Our sweeping robot charges through two bare contacts on its curved front, one above the other. One part should serve as both, turned half round.

Datum is the middle of the camera window in the front slot. The contacts lie on a plastic backing of 343.5 mm radius. The dock's sprung pins touch 10 mm above and below the datum, anywhere from 40 to 150 mm to either side. They bring 42 V DC and 10 A. A camera window, 50 × 22 mm with 6 mm corners, sits in the middle and must stay clear.

The slot ends 32.8° to each side. It leaves 27 mm above the datum; below, it leaves 23 mm in the middle but only 16 mm at its ends. Along the middle of that lower edge the cover's back lies at about 345 mm radius. A lead is joined behind, about 100 mm off the middle. Dust, wiping and daily docking wear the face. 800 a year.

Since the part is used both ways up, the tighter half of the slot sets its outline. It reaches 22 mm above the datum in the middle and falls in an arc to 15 mm at the ends, which keeps the lower strip's edge 1 mm or more inside the slot. At 24 mm that edge would run 1 mm behind the cover in the middle, and with the strip's face at 345 mm radius it would have no clearance there. The strip starts 1 mm from the centre line, so two of them leave a 2 mm gap. A notch with 6 mm corners follows the window's upper half.

It spans 30° to each side, about 360 mm along the curve, and so covers the pins' whole range. Stainless 304 keeps a clean face without plating. It conducts poorly, but 1.5 mm is enough: even if all 260 mm were as narrow as above the window, about 16 mm², the resistance would be 12 mΩ, or 1.2 W at 10 A.

The blank is laser cut flat and rolled to 343.5 mm inside. Its edges are broken by 0.3 mm, so that they neither catch the pins nor cut a hand.

CAD program (CadQuery, mm):

```python
"""Charging strip, as the upper contact. The origin lies on the axis of the curve, level with the datum; the front is -y, and z is up."""

import math
import cadquery as cq

BODY_R = 355


def polar(radius, angle):
    return (radius * math.sin(math.radians(angle)), -radius * math.cos(math.radians(angle)))


THIN = 1.5
EDGE_BREAK = 0.3
STRIP_R = 343.5
STRIP_TURN = 30
STRIP_GAP = 2
STRIP_MID = 22
STRIP_END = 15
WINDOW_W = 50
WINDOW_H = 22


def brushed(sheet):
    """A sheet piece too long for the tumbler: its outline is broken on both sides"""
    sides = sheet.faces().filter(lambda face: face.Area() > 1000)  # wider than a cut face
    return sides.edges().chamfer(EDGE_BREAK)


def strip_outline():
    """The upper charging strip as seen from the front, about the window's middle."""
    reach = STRIP_R * math.sin(math.radians(STRIP_TURN)) + 1
    return (
        cq.Workplane("XZ")
        .moveTo(-reach, STRIP_END)
        .threePointArc((0, STRIP_MID), (reach, STRIP_END))
        .lineTo(reach, STRIP_GAP / 2)
        .lineTo(-reach, STRIP_GAP / 2)
        .close()
    )


def charging_strip_as_cut():
    window = cq.Workplane("XZ").rect(WINDOW_W, WINDOW_H).extrude(BODY_R).edges("|Y").fillet(6)
    return (
        cq.Workplane("XY")
        .moveTo(*polar(STRIP_R, -STRIP_TURN))
        .threePointArc(polar(STRIP_R, 0), polar(STRIP_R, STRIP_TURN))
        .lineTo(*polar(STRIP_R + THIN, STRIP_TURN))
        .threePointArc(polar(STRIP_R + THIN, 0), polar(STRIP_R + THIN, -STRIP_TURN))
        .close()
        .extrude(30)
        .intersect(strip_outline().extrude(BODY_R))
        .cut(window)
    )


def make_charging_strip():
    return brushed(charging_strip_as_cut())


result = make_charging_strip()
```
